Across the front of a robot's trunk runs a cross-member that holds a camera and the upper part of the chest cover.

Datum: the trunk's middle plane (x = 0); heights z from the hip axis.

- It lies against the front edges of two side frames, each 8 mm wide, with M4 threads at x ±110, z 402 and 464.
- Chest cover: two posts for 2.9 mm self-tapping screws at x ±80, z 482, driven from behind.
- Camera foot: 56 mm wide, z 436 to 462, with two 2.9 mm self-tapping screws at x ±11, z 449, also from behind.
- The camera's plug leaves backward at x −36, z 449, and rises at 25°, so that it crosses the frames' front edges at about z 460.
- Camera and cover weigh about 0.6 kg together and see 2.5 g at each running step.
- Inside the covers, dry. One per robot, 100 a year.

All contacts lie in one plane, so a flat sheet does the job: 5052-H32, 3.04 mm thick, cut by laser with every hole in the same pass. It stays bare, since it is dry and out of sight.

The load is 0.6 × 9.81 × 2.5 = 15 N. Taken at mid-span over 220 mm, it bends the upper and lower strips, 16 and 22 mm high, to about 14 MPa.

Two windows of 64 × 60 mm leave a 52 mm post in the middle for the camera foot. The camera's plug passes through one of them, 10 mm from the post's edge. The second keeps the sheet symmetric, so either face may lie forward. The four frame holes also fit upside down, so the sloping corners must be on top.

The top edge rises to z 490 between sloping corners, which gives the cover's screws 8 mm of metal above their centres.

CAD program (build123d, mm):

```python
"""Chest brace."""

import math
from collections import namedtuple
from build123d import *

X, Y, Z = Vector(1, 0, 0), Vector(0, 1, 0), Vector(0, 0, 1)
SIDES = {"left": 1, "right": -1}
CLEARANCE = {2: 2.4, 2.5: 2.9, 2.9: 3.4, 3: 3.4, 4: 4.5, 5: 5.5, 6: 6.6}
HEAD = {2: 3.8, 2.5: 4.5, 2.9: 5.5, 3: 5.5, 4: 7, 5: 8.5, 6: 10}
Bolts = namedtuple("Bolts", "points way d length grip sink kind", defaults=(0, "ISO4762"))


def both_sides(*points):
    return [(k * x, y, z) for x, y, z in points for k in SIDES.values()]


FRAME_X = 106  # inner faces of the side plates
PLATE = 8
EDGE_X = FRAME_X + PLATE / 2
FRAME_FRONT = -61
FRONT_HALF = 117
BRACE, BRACE_LOW, BRACE_TOP = 3.04, 392, 474
CAMERA_DIP = 25
CHEST_CAMERA = Plane((0, -85.5, 449), -X, -Z.rotate(Axis.X, CAMERA_DIP))  # the camera's back; only its height is used here
BRACE_BOLTS = Bolts(both_sides((EDGE_X, FRAME_FRONT, BRACE_LOW + 10), (EDGE_X, FRAME_FRONT, BRACE_TOP - 10)), -Y, 4, 12, BRACE)
WEDGE_BOLTS = Bolts(both_sides((11, FRAME_FRONT - BRACE, CHEST_CAMERA.origin.Z)), Y, 2.9, 13, BRACE, 0, "TAPPING")
CHEST_BOLTS = Bolts(both_sides((80, FRAME_FRONT - BRACE, BRACE_TOP + 8)), Y, 2.9, 13, BRACE, 0, "TAPPING")  # driven from behind


def front_view(y):
    """Sketch in (x, z); extrudes toward -y."""
    return Plane.XZ.offset(-y)


def contour(corners, mode=Mode.ADD):
    """A polygon through (u, v, corner radius)."""
    points, bends = [Vector(u, v) for u, v, _ in corners], []
    for i, (_, _, radius) in enumerate(corners):
        come, go = (points[i] - points[i - 1]).normalized(), (points[(i + 1) % len(points)] - points[i]).normalized()
        back = radius * math.tan(math.radians(come.get_angle(go)) / 2)
        bends.append((points[i] - come * back, come, points[i] + go * back))
    edges = []
    for (start, come, end), onward in zip(bends, bends[1:] + bends[:1]):
        if (end - start).length > 1e-6:
            edges.append(Edge.make_tangent_arc(start, come, end))
        edges.append(Edge.make_line(end, onward[0]))
    add(Face(Wire(edges)), mode=mode)


def symmetric(half):
    return [*half, *[(-u, v, radius) for u, v, radius in reversed(half)]]


def rounds(points, way, d, start, end, mode=Mode.ADD):
    """A cylinder at each point, from start to end along way."""
    with Locations(*[Plane(Vector(p) + way * (start + end) / 2, z_dir=way) for p in points]):
        Cylinder(d / 2, abs(end - start), mode=mode)


def holes(points, way, d, start, end):
    rounds(points, way, d, start, end, Mode.SUBTRACT)


def clearance(*patterns):
    for b in patterns:
        holes(b.points, b.way, CLEARANCE[b.d], 0, b.grip)
        if b.sink:
            holes(b.points, b.way, HEAD[b.d] + 0.6, b.grip, b.grip + b.sink)


with BuildPart() as brace:
    with BuildSketch(front_view(FRAME_FRONT)):
        contour(symmetric([(FRONT_HALF, BRACE_LOW, 5), (FRONT_HALF, BRACE_TOP, 5), (90, BRACE_TOP + 16, 20)]))
        with Locations((58, 444), (-58, 444)):
            RectangleRounded(64, 60, 6, mode=Mode.SUBTRACT)
    extrude(amount=BRACE)
    clearance(BRACE_BOLTS, CHEST_BOLTS, WEDGE_BOLTS)

result = brace.part
```
